- Leads hot ultrapure water from the last filter of a carrier washer to its distribution block.
- Datum: the tube stop in the filter's outlet, which faces forward.
- The block's inlet has its tube stop 165 mm forward and 132 mm to the left, at the same height. It faces right, so the two ports are at 90° to each other.
- Both ports are compression fittings for 19.05 mm tube, and hold it over 15 mm. They need straight, round tube there.
- Flow: 13 l/min at 60 °C, at times with surfactant behind it. Spray pressure is 3 bar; the air-driven pump can reach 6 bar against shut valves.
- No filter follows, so the line may give off neither particles nor ions.
- The filter is taken out for service, so the line must come off by hand tools.
- 30 a year.

Whatever this line sheds ends up on the carriers. PFA gives off almost nothing to ultrapure water and stands 60 °C, so I use PFA tube, 19.05 mm outside with a 1.5 mm wall.

The two ports face the same corner at right angles. One hot bend joins them, where an elbow fitting would add two more joints that could leak or trap dirt.

The bend has a radius of 50 mm on the tube's middle line. It leaves 165 − 50 = 115 mm and 132 − 50 = 82 mm of straight tube. Of that, 15 mm goes into each fitting, and the rest lets the nuts slide back when the tube is taken off. The cut length is 115 + 82 + π/2 × 50 = 276 mm.

The bore of 16 mm carries 13 l/min at about 1.1 m/s. With the valves shut, 6 bar stresses the wall by 0.6 × 16/(2 × 1.5) = 3.2 MPa, which PFA still carries when hot.

CAD program (CadQuery, mm):

```python
"""Filtered tube."""

import cadquery as cq

TUBE = (50, 50, 4)
BAR = TUBE[0]
DIVIDE_X = 525
HOSE_D, HOSE_WALL, HOSE_BEND, SOCKET = 19.05, 1.5, 50, 15  # 3/4 inch PFA tube
VALVE_RISE = 35
PUMP_X = 770
FILTER_Y = -480
FILTER_END = 55
WATER_PANEL_X = DIVIDE_X + BAR / 2
VALVE_PANEL_T = 3
WATER_X = WATER_PANEL_X + VALVE_PANEL_T + VALVE_RISE
BLOCK_Y = -700

block_end = VALVE_RISE + SOCKET
end_x = WATER_X + block_end - PUMP_X
end_y = BLOCK_Y - (FILTER_Y - FILTER_END)

path = (
    cq.Workplane("XY")
    .moveTo(0, 0)
    .lineTo(0, end_y + HOSE_BEND)
    .tangentArcPoint((-HOSE_BEND, end_y), relative=False)
    .lineTo(end_x, end_y)
)

result = (
    cq.Workplane("XZ")
    .circle(HOSE_D / 2)
    .circle(HOSE_D / 2 - HOSE_WALL)
    .sweep(path)
)
```
